- Closes the underside of a field robot's front bay and guards its hoses and seed meter against stones.
- The robot is light at the front: each cover should bring at least 10 kg there.
- Two sit in line, 260 mm between centres, and must be interchangeable. Yearly need: 20.
- Datum: the cover's centre, on the floor's flat underside, 148 mm above ground; 100 mm must stay free.
- M6 threads start 4 mm above that face, at x ±119 mm and y −105, 0 and 105 mm.
- The floor's openings to be closed span x ±104 mm, and y −112 to 108 mm over the rear cover, −108 to 113 mm over the front one.
- The tyres' inner faces are at x ±152 mm.
- Above the rear cover a grease nipple points down at x 0, y −95 mm. It is greased with the cover on.
- Water must drain.
- A stone may lift the robot at the middle with 2.5 kN.

Mass decides this piece. A plate of 280 × 258 × 20 mm in mild steel weighs 0.28 × 0.258 × 0.02 × 7850 = 11.3 kg before its holes; in aluminium it would be under 4 kg. It leaves 128 mm to the ground at its face. The 258 mm length leaves a 2 mm gap to the next cover.

Strength then comes free. A stone at the middle bends it over the 238 mm between the screw rows: 2500 × 238 / 4 = 149 N·m, or less than 10 MPa.

The plate is laser-cut, with 10 mm corner radii. The six 6.6 mm holes on the given pattern are drilled, as a laser cuts no clean hole so narrow through 20 mm. A 25 mm hole at y −95 passes the grease gun on the rear cover. The front one has the same hole, where it serves as a drain, so either fits either place.

The part in CadQuery (millimetres):

```python
"""Belly cover. Two thick skid plates guard hoses and meter; they are the robot's front weight too, and keep a fifth of the empty robot on the front axle"""

import cadquery as cq

PAD = 20
CLEAR = {3: 3.4, 4: 4.5, 5: 5.5, 6: 6.6, 8: 9, 10: 11, 12: 13.5}
BAY_REAR = 215
HOUSING_LENGTH = 98
HOUSING_PROFILE = [(41, 0), (42, 1), (42, 22), (66.5, 22), (67.5, 23), (67.5, 41), (66.5, 42), (45, 42), (45, 97), (44, HOUSING_LENGTH)]
TWIST_FACE = BAY_REAR + PAD - HOUSING_PROFILE[2][1]  # rear end of the twist housing
GREASE_AT = 54  # between the two bushes
BELLY_COVER, BELLY_Y = (280, 258), (362, 622)
BELLY_RAIL_X = 119
BELLY_HOLES = [(x, y) for x in (-BELLY_RAIL_X, BELLY_RAIL_X) for y in (-105, 0, 105)]

cover = (
    cq.Workplane("XY")
    .rect(*BELLY_COVER)
    .extrude(-PAD)
    .edges("|Z")
    .fillet(10)
    .faces(">Z")
    .workplane(origin=(0, 0, 0))
    .pushPoints(BELLY_HOLES)
    .hole(CLEAR[6])
    .faces(">Z")
    .workplane(origin=(0, 0, 0))
    .pushPoints([(0, TWIST_FACE + GREASE_AT - BELLY_Y[0])])
    .hole(25)  # a drain, and the grease gun's way
)

result = cover
```
